The thigh of a walking robot hangs on the tip of a flat leaf spring by two swinging links. This part connects spring and links.

- Leaf: 44 mm wide. Its upper face is y = 0. Two M5 screws come up through it, 12 mm either side of its centre line, and reach 7 mm above that face.
- Links: one on each side, with their inner faces 31.1 mm from the centre line. Their pivot axis runs across the leaf at y = 10, above the screws.
- Each link turns on a shoulder screw with an 8 mm shoulder, 8 mm long, and 11 mm of M6 thread. 5.2 mm of shoulder must stay free for the link.
- The thigh tube's underside lies at y = 36. The collar round it, which holds the links' upper ends, reaches down to y = 31.
- The links pull upward with 1.9 kN each at the worst.

Quantity: ten a year.

The links pull up outside the screws that hold the part down, so it works as a beam across the leaf. From link centre to screw is 21.6 mm, and 1.9 kN × 21.6 mm = 41 N m. A solid block 20 mm long and 18 mm high carries that with about 70 MPa at the screw holes, so 7075 has plenty in hand. Its top lies 18 mm under the thigh tube and 13 mm under the collar.

The block is 62 mm wide, which leaves each link 0.1 mm of play. I sink the screws' shoulders 2.8 mm into 8 mm bores. The shoulder then takes the side load, not the thread, and 5.2 mm stays free.

The M5 screws end 7 mm up, just below the M6 holes, which start at 7.5. The upper edges are rounded to 8 mm. It is milled in two set-ups, with the cross holes drilled in a jig, and painted. The two ends, the bores and the threads are masked, because paint would take up the links' play and keep the shoulders out.

CAD program (FreeCAD, mm):

```python
"""Spring shoe. Stands on the thigh spring's tip, between the shackles. x runs along the leaf, y up from its upper face, z across it."""

import math
import FreeCAD as App
import Part
from FreeCAD import Vector

M = {6: 1}  # thread pitch
THIGH_SPRING = (-40, 140, -58)  # from, to, and its upper face across the thigh
SHACKLE_L = 48
SHACKLE_T = 5
COLLAR_HALF = 31
SHACKLE_PLAY = 0.1
JOURNAL_D = 8
JOURNAL_L = 8
JOURNAL_THREAD_L = 11
JOURNAL_SINK = JOURNAL_L - SHACKLE_T - 2 * SHACKLE_PLAY


def holes(shape, spots, into, d, depth):
    """Holes that go into a face."""
    for spot in spots:
        shape = shape.cut(Part.makeCylinder(d / 2, depth, spot, into))
    return shape


def tapped(shape, spots, into, m, depth):
    """Blind threads, with the tap drill running on for three pitches."""
    shape = holes(shape, spots, into, m, depth)
    return holes(shape, spots, into, m - M[m], depth + 3 * M[m])


SHOE_H = -THIGH_SPRING[2] - SHACKLE_L + 8

shoe = Part.makeBox(20, SHOE_H, 2 * COLLAR_HALF, Vector(-10, 0, -COLLAR_HALF))
upper_edges = [e for e in shoe.Edges
               if abs(e.CenterOfMass.y - SHOE_H) < 0.01 and abs(e.CenterOfMass.z) < 0.01]
shoe = shoe.makeFillet(8, upper_edges)

for side in (1, -1):
    spots = [Vector(0, SHOE_H - 8, side * COLLAR_HALF)]
    into = Vector(0, 0, -side)
    shoe = holes(shoe, spots, into, JOURNAL_D, JOURNAL_SINK)
    shoe = tapped(shoe, spots, into, 6, math.ceil(JOURNAL_SINK + JOURNAL_THREAD_L + 1.5 * M[6]))
shoe = holes(shoe, [Vector(0, 0, z) for z in (-12, 12)], Vector(0, 1, 0), 5, SHOE_H + 1)

result = shoe
Part.show(result)
```
